Behind each knee of the assist suit, an air-filled fan opens and shuts on one long pin. Please design the pin; we build six a year.

Positions run along the pin, from the knee link's inner face, positive outward. Every part on it has a 10 mm hole unless noted.
- Fixed cheeks: 11.5 to 21.5 and −10.5 to −0.5
- Fan levers: 0 to 5 and 6 to 11, and at the far end −176.5 to −171.5 and −182.5 to −177.5
- Thin hinged plates, 10.3 mm bore: −171 to −11

Levers and plates swing freely, up to 55° each way. The other leg's fan comes close, so do not pass −195. At full pressure two rods load the outer levers with 3.4 kN together, across the pin and between the cheeks. With the knee only slightly bent, that pressure also bows the pin: the thin plates pull it rearward with 0.9 kN, spread evenly along them, and the two far levers push it forward with 0.48 kN together. The fan, about 1.5 kg, overhangs the inner cheek. It must come apart for a new bladder.

Everything threads onto one straight pin, so I keep it plain: 17-4PH stainless bar in condition H1025, turned to 9.95 mm. That gives 0.05 mm of running clearance in the 10 mm holes.

Two stretches work hard. Between the cheeks, each cheek takes about 1.7 kN, some 8 mm from the nearest lever's middle, which is 13.7 N m and about 140 MPa. The material yields at roughly 1000. The overhanging fan's weight adds little: 15 N at about 90 mm is 1.4 N m.

The other stretch is under the plates, and it decides the steel. The far levers' 0.48 kN acts 86 mm from the plates' middle, and half the plates' pull, 0.45 kN at 40 mm, works against it: 41 − 18 = 23 N m, or about 240 MPa. The easier-cut 303 stainless would be at its yield there, with nothing in hand; 17-4PH has about four times the strength needed. The bar is bought already aged to H1025, so the pin needs no heat treatment after turning.

The stack measures 204 mm from the outer cheek to the last lever. Grooves 204.5 mm apart, cut to 8 mm diameter, take an E clip at each end and leave 0.5 mm of end play. With no head, the pin can be pushed out either way once a clip is off. Each end runs 2.9 mm past its groove, with a 0.8 mm chamfer to lead it through the knuckles. The inner end stops at about −187.

The part in CadQuery (millimetres):

```python
"""Knee fan pin, 17-4PH stainless in condition H1025. Z runs outward along it; z = 0 is the inner groove's edge, at -182.75 from the knee link's inner face."""

import math
import cadquery as cq

RUN = 0.05
PLAY = 0.5
LINK_T = 6
CHEEK_T = 10
CLIPS = {8: (6, 12, 0.7), 10: (8, 16, 1), 12: (10, 20, 1.2)}  # DIN 6799 by shaft: groove, outside, thickness
LEVER_T = 5
ROD_T = 6
FAN_PIN = 10
ROW_W = 80
FANS = {"knee": (5, 2, CHEEK_T + 2 * PLAY), "hip": (5, 2, PLAY), "elbow": (6, 1, PLAY)}  # gaps, rows, room beside the leaves
LEVER_STEP = {"knee": LEVER_T + 1, "hip": LEVER_T + 2, "elbow": LEVER_T + 1}
VANE_L = {kind: room + rows * ROW_W + PLAY + LEVER_STEP[kind] for kind, (gaps, rows, room) in FANS.items()}
FAN_BEARERS = {"knee": (0, CHEEK_T + PLAY), "hip": (LINK_T + PLAY, ROD_T + 2 * PLAY + LINK_T), "elbow": (0, 0)}  # the pin's reach beyond the levers, inward and outward
FAN_SPAN = {kind: length + LEVER_STEP[kind] + 2 * LEVER_T + sum(FAN_BEARERS[kind]) + PLAY for kind, length in VANE_L.items()}


def polar(r, angle, centre=(0, 0)):
    return (centre[0] + r * math.cos(math.radians(angle)), centre[1] + r * math.sin(math.radians(angle)))


def heading(a, b):
    return math.degrees(math.atan2(b[1] - a[1], b[0] - a[0]))


def chamfered(profile):
    """The corners (r, z) of a turned profile; (r, z, c) is a corner with a chamfer."""
    points = []
    for k, p in enumerate(profile):
        neighbours = (profile[k - 1], profile[(k + 1) % len(profile)])
        points += [polar(p[2], heading(p, q), p) for q in neighbours] if len(p) > 2 else [p]
    return points


def fan_pin_profile(kind):
    groove, _, clip = CLIPS[FAN_PIN]
    r, span, w = (FAN_PIN - RUN) / 2, FAN_SPAN[kind], clip + 0.1
    return [(0, -4), (r, -4, 0.8), (r, -w), (groove / 2, -w), (groove / 2, 0), (r, 0),
            (r, span), (groove / 2, span), (groove / 2, span + w), (r, span + w), (r, span + 4, 0.8), (0, span + 4)]


profile = fan_pin_profile("knee")

result = (
    cq.Workplane("XZ")
    .polyline(chamfered(profile))
    .close()
    .revolve(360, (0, 0, 0), (0, 1, 0))
)
```
